This cover closes a round floor robot and carries its 0.14 kg scanner. Millimetres; X forward, Y left, Z up from the floor under the centre.
- Base: rim Z 29, radius 160, behind ±96°. Ahead, its wall (radius 149–151.4) ends at Z 74; the bumper's lip slides above at Z 76.6.
- Screws from below: 2.9, seats Z 62, at (58, ±81), (132.5, ±48.7), (14.5, ±142.5); 2.2, Z 69.6, at (−143, ±34).
- Trim disc 282 × 2, top Z 78; 4 mm pegs at (−100, ±40), (20, ±60).
- Button panel, in an opening of the disc: radius 40 about (37, 0) and (72, 0), underside Z 76. A groove under it, radius 32.2–35.1 about the scanner, takes a pip at (3.4, 0).
- Scanner: head 58 at (37, 0); ears Z 69, radius 41, at 25°, 105°, 195°. Turret screws: radius 33.6, at 45° and every 90°.
- Key board: Z 67.4, screws (104, ±20.5); keys 6 wide at (104, ±9.5); light X 93–111.
- Cartridge opening: Y ±122, up to Z 66.
- Charging strips: Z 70.7, Y ±19–65.
- Exhaust: 8 l/s, left flank.
- 50,000 a year.

One ABS moulding with 2 mm walls does all of this, and the volume pays for its slides. The skirt follows the 160 mm radius behind; ahead, the roof stops at radius 151.8 and Z 76, which leaves 0.6 mm under the bumper's lip. The inner edges of the skirt's two end walls lean 3 degrees, so the mould's halves close there without rubbing.

The roof lies at Z 74 to 76 under the trim disc, so the disc ends flush at Z 78. Bosses hang from it to each screw seat, 5.6 mm across for the 2.9 mm screws and 4.6 mm for the small ones. A 61 mm hole gives the scanner's head 1.5 mm all round.

The exhaust leaves through 116 staggered holes of 2.4 mm. They add up to 525 mm², so 8 l/s leaves at 15 m/s. One slide forms this grille; another forms the cartridge's notch with the pads and slots for the charging strips. These pads stand out to radius 161.6, over an inside at 157.6. Solid, they would be 4 mm thick, twice the rest, and would sink and lengthen the cooling. So each pad has a groove under its strip, 3 mm high and 2 mm deep, from Y ±17.5 to ±66.5, with rounded ends. That leaves 2 mm behind the groove and a rim of about 2 mm round it; the slots open in its floor, and the 5 mm strip still bears on 1 mm above and below. The same slide forms it.

The part in CadQuery (millimetres):

```python
"""Top cover."""

from math import cos, radians, sin, tan
import cadquery as cq

WALL = 2  # shells
DRAFT = 0.6  # degrees
SHUT_OFF = 3  # degrees, of an edge along which the mould's halves close on each other
LARGE, SMALL = 2.9, 2.2  # thread-forming screws
PILOT = {LARGE: 2.3, SMALL: 1.75}
CLEAR = {LARGE: 3.2, SMALL: 2.5}
BOSS = {LARGE: 5.6, SMALL: 4.6}
BODY_R = 160
SEAM_Z = 29  # base to top cover
FRONT_ARC = 96  # half angle of the bumper's recess
FENCE_R = (149, 151.4)  # chassis wall behind the bumper
END_WALL_R = 152.4
ROOF_Z, PLATE_Z, TOP_Z = 74, 76, 78  # under the top cover, under the top plate, top
PLATE_R = 141
WELLS = [(58, 81), (132.5, 48.7), (14.5, 142.5)]  # screw wells, both sides
WELL_Z = 62
REAR_SCREW, REAR_SCREW_Z = (-143, 34), (68, 69.6)  # through the bay's ceiling, both sides
VENT = dict(x=-36, z=38, pitch=(2.35, 2.5), columns=21, rows=11, d=2.4)  # left flank; every other place of the grid is a hole
CHARGE_Y, CHARGE_Z, CHARGE_R = (19, 65), 70.7, 161.6  # charging strips
FORKS = (-125, -65)
LIDAR, LIDAR_D, LIDAR_Z, LIDAR_EARS = (37, 0), 58, 67, (25, 105, 195)
TURRET_POST_R = 33.6
COVER_PIP = (LIDAR[0] - TURRET_POST_R, 0)  # locates the button panel and takes the gate
KEY, LIGHT_X = (104, 9.5), (93, 111)
KEY_BOARD_Z = 66.2
KEY_BOARD_T = 1.2
KEY_SCREW = (104, 20.5)
CARTRIDGE = [(-55.5, 84), (-87, 110), (-87, 122)]  # front corner, shoulder, side
BAY_Z = 66


def polar(r, angle, about=(0, 0)):
    return about[0] + r * cos(radians(angle)), about[1] + r * sin(radians(angle))


def both(*points):
    """The points and their twins across the centre line."""
    return [(x, side * y) for x, y in points for side in (1, -1)]


def level(z):
    return cq.Workplane("XY", origin=(0, 0, z))


def turned(*profile):
    """A profile in (radius, z) revolved about the upright axis, its seam at the rear."""
    solid = cq.Workplane("XZ").polyline(profile).close().revolve(360, (0, 0, 0), (0, 1, 0))
    return solid.rotate((0, 0, 0), (0, 0, 1), 180)


def lean(depth, draft=DRAFT):
    """How far a drafted wall leans over that depth."""
    return depth * tan(radians(draft))


def sector(r, angle, top, bottom, draft=DRAFT):
    """All beyond radius r and within that half angle of the front, widest at the top."""
    depth = top - bottom
    ring = turned((r + lean(depth, draft), bottom), (175, bottom), (175, top), (r, top))
    x, y = polar(200, angle)
    outline = [(0, 0, top), (x, y, top), (-200, y, top), (-200, -y, top), (x, -y, top)]
    rear = cq.Solid.extrudeLinear(
        cq.Wire.makePolygon(outline, close=True),
        [],
        cq.Vector(lean(depth, draft) / sin(radians(angle)), 0, -depth),
    )
    return ring.cut(cq.Workplane(obj=rear))


def cones(points, d, z0, z1):
    """Drafted pins from level z0, where they have diameter d, to z1."""
    height = abs(z1 - z0)
    way = cq.Vector(0, 0, 1 if z1 > z0 else -1)
    cone = cq.Solid.makeCone(d / 2, d / 2 - lean(height), height, cq.Vector(0, 0, z0), way)
    return cq.Workplane("XY").pushPoints(points).eachpoint(lambda loc: cone.moved(loc))


def posts(points, z0, z1, screw):
    """Screw bosses from their root at z0 to their end at z1."""
    return cones(points, BOSS[screw] + 2 * lean(abs(z1 - z0)), z0, z1)


def pilots(points, z0, z1, screw):
    """Cored holes for thread-forming screws, from their mouth at z0."""
    return cones(points, PILOT[screw], z0, z1)


TURRET_POSTS = [polar(TURRET_POST_R, 45 + 90 * k, LIDAR) for k in range(4)]
LIDAR_SCREWS = [polar(41, a, LIDAR) for a in LIDAR_EARS]


def end_wall_cone(inset):
    """All within the leaning edge of the top cover's two end walls."""
    r, foot = END_WALL_R - inset, SEAM_Z - 1
    return turned((0, foot), (r + lean(ROOF_Z - foot, SHUT_OFF), foot), (r, ROOF_Z), (0, ROOF_Z))


def vent_holes():
    """The exhaust grille: staggered rows of holes, 525 mm2 in all."""
    v = VENT
    points = [(v["x"] - v["pitch"][0] * i, v["z"] + v["pitch"][1] * j) for i in range(v["columns"]) for j in range(v["rows"]) if (i + j) % 2 == 0]
    return cq.Workplane("XZ", origin=(0, 170, 0)).pushPoints(points).circle(v["d"] / 2).extrude(45)


def strip_slots():
    y0, y1 = CHARGE_Y
    centres = [(s * y, CHARGE_Z) for s in (1, -1) for y in (y0 + 0.65, y1 - 0.65)]
    return cq.Workplane("YZ", origin=(-170, 0, 0)).pushPoints(centres).rect(1.3, 3).extrude(32)


def strips(margin, height, fillet, r0, r1):
    """Rounded bars along both charging strips, between two radii."""
    y0, y1 = CHARGE_Y
    middle = (y0 + y1) / 2
    bars = (
        cq.Workplane("YZ", origin=(-165, 0, 0))
        .pushPoints([(middle, CHARGE_Z), (-middle, CHARGE_Z)])
        .rect(y1 - y0 + 2 * margin, height)
        .extrude(25)
        .edges("|X")
        .fillet(fillet)
    )
    return bars.intersect(turned((r0, BAY_Z), (r1, BAY_Z), (r1, TOP_Z), (r0, TOP_Z)))


def strip_pads():
    return strips(3.5, 7.2, 3.5, BODY_R - 1.5, CHARGE_R)


def strip_grooves():
    """Under the charging strips; they core the pads down to one wall."""
    return strips(1.5, 3, 1.4, CHARGE_R - WALL, 180)


def skirt(inset):
    r = BODY_R - inset
    return (
        turned(
            (0, SEAM_Z - inset),
            (r + lean(inset), SEAM_Z - inset),
            (r - lean(TOP_Z - SEAM_Z - inset), TOP_Z - inset),
            (0, TOP_Z - inset),
        )
        .edges("%CIRCLE and >Z")
        .fillet(4 - inset)
    )


def front_recess():
    """Where the chassis's wall and the bumper take over from the top cover's skirt."""
    return sector(FENCE_R[1] + 0.4, FRONT_ARC + 0.2, TOP_Z + 1, SEAM_Z - 1)


def bay_notch():
    return (
        cq.Workplane("XY", origin=(-130, 0, SEAM_Z - 1))
        .rect(100, 2 * (CARTRIDGE[-1][1] + 0.5))
        .extrude(BAY_Z - SEAM_Z + 1, taper=DRAFT)
    )


def plate_pegs():
    return both((-100, 40), (20, 60))


wells = both(*WELLS)
room = (
    skirt(WALL)
    .cut(sector(FENCE_R[1] + 0.9, FRONT_ARC + 0.9, TOP_Z + 1, SEAM_Z - 3))
    .cut(level(ROOF_Z).circle(PLATE_R + 2.3).extrude(TOP_Z - ROOF_Z))
    .cut(sector(PLATE_R, FRONT_ARC + 1, TOP_Z, ROOF_Z, 0))
)
cover = (
    skirt(0)
    .cut(front_recess())
    .cut(level(PLATE_Z).circle(PLATE_R + 0.3).extrude(TOP_Z + 1 - PLATE_Z))
    .cut(sector(PLATE_R - 1, FRONT_ARC + 0.2, TOP_Z + 1, PLATE_Z, 0))
    .cut(room)
    .cut(end_wall_cone(0))
    .cut(bay_notch())
    .union(strip_pads())
    .cut(strip_slots())
    .cut(strip_grooves())
    .cut(vent_holes())
)

# Bosses, and openings under the top plate
lead_grips = both(*[(x, CHARGE_Y[0] + s * 1.35) for x in FORKS for s in (1, -1)])
cover = (
    cover.union(posts(wells, ROOF_Z + 1, WELL_Z, LARGE))
    .union(posts(both(REAR_SCREW), PLATE_Z + 1, REAR_SCREW_Z[1], SMALL))
    .union(posts(LIDAR_SCREWS, ROOF_Z + 1, LIDAR_Z + WALL, SMALL))
    .union(posts(both(KEY_SCREW), ROOF_Z + 1, KEY_BOARD_Z + KEY_BOARD_T, SMALL))
    .union(level(PLATE_Z).pushPoints([COVER_PIP]).circle(1.3).extrude(TOP_Z - PLATE_Z))
    .union(level(ROOF_Z + 0.5).pushPoints(lead_grips).rect(4, 1.3).extrude(CHARGE_Z - 1.8 - ROOF_Z - 0.5, taper=DRAFT))  # grip the charging leads
    .cut(pilots(wells, WELL_Z, ROOF_Z + 0.6, LARGE))
    .cut(pilots(both(REAR_SCREW), REAR_SCREW_Z[1], PLATE_Z + 0.4, SMALL))
    .cut(pilots(LIDAR_SCREWS, LIDAR_Z + WALL, ROOF_Z + 0.6, SMALL))
    .cut(pilots(both(KEY_SCREW), KEY_BOARD_Z + KEY_BOARD_T, ROOF_Z + 0.6, SMALL))
)
openings = (
    level(ROOF_Z - 1)
    .pushPoints([LIDAR])
    .circle((LIDAR_D + 3) / 2)
    .pushPoints(TURRET_POSTS)
    .circle(CLEAR[SMALL] / 2)
    .pushPoints(both(KEY))
    .circle(3.5)
    .pushPoints([(sum(LIGHT_X) / 2, 0)])
    .rect(LIGHT_X[1] - LIGHT_X[0] + 0.4, 2.6)
    .pushPoints(plate_pegs())
    .circle(2.1)
    .extrude(PLATE_Z - ROOF_Z + 2)
)

result = cover.cut(openings)
```
